48 a year of a small part that ends the stroke of a robot's lifting shaft, one near each end of the shaft. The shaft is hardened steel, 20 mm h7. Three straight ball grooves, 3.2 mm wide and 120° apart, run its whole length. On the side away from the stroke, a spring ring 23 mm across sits in a groove and can take the thrust. On the other side a rubber ring, 30 mm outside and 4 mm thick, is glued to your piece and meets the nut that the shaft runs through. The drive can push with 300 N. At the bottom of the stroke the upper one dips into a 38 mm hole in a plastic cover. It must not rattle or turn on the shaft, and it has to come off for service. Dry surroundings.

The spring ring already takes the thrust, so the collar only has to back the rubber, pass 300 N on and sit still. It is a plain ring turned from C45 and blackened.

Its 32 mm outside supports the rubber out to its 30 mm rim and leaves 3 mm all round in the cover's hole. The bore is 20.04 mm, a close slide on the shaft. At 12 mm long it has room for two M4 set screws in its middle plane. They stand 120° apart, so both press the shaft against the far side of the bore and take out the play. The shaft's grooves have the same spacing: turn the collar until one screw bears midway between two grooves, and the other does too. The wall is 6 mm, which gives each screw eight turns of thread.

Edges are chamfered by 0.5 mm. Once that end of the shaft is bare, loosen two screws, take off the spring ring, and the collar slides off.

The part in CadQuery (millimetres):

```python
"""Stop collar."""

import cadquery as cq

FIT = 0.04  # the bore's diameter over the shaft's
SHAFT_D = 20
STOP_COLLAR = (32, 12)
TAP_D, TAP_DEPTH = 4, 7
COLLAR_HOLES = (0, 120)  # angles of the tapped holes

collar = (
    cq.Workplane("XY")
    .circle(STOP_COLLAR[0] / 2)
    .circle((SHAFT_D + FIT) / 2)
    .extrude(STOP_COLLAR[1])
    .edges("%CIRCLE")
    .chamfer(0.5)
)

tap = (
    cq.Workplane("YZ", origin=(STOP_COLLAR[0] / 2 - TAP_DEPTH, 0, STOP_COLLAR[1] / 2))
    .circle(TAP_D / 2)
    .extrude(TAP_DEPTH + 0.5)
)
for angle in COLLAR_HOLES:
    collar = collar.cut(tap.rotate((0, 0, 0), (0, 0, 1), angle))

result = collar
```
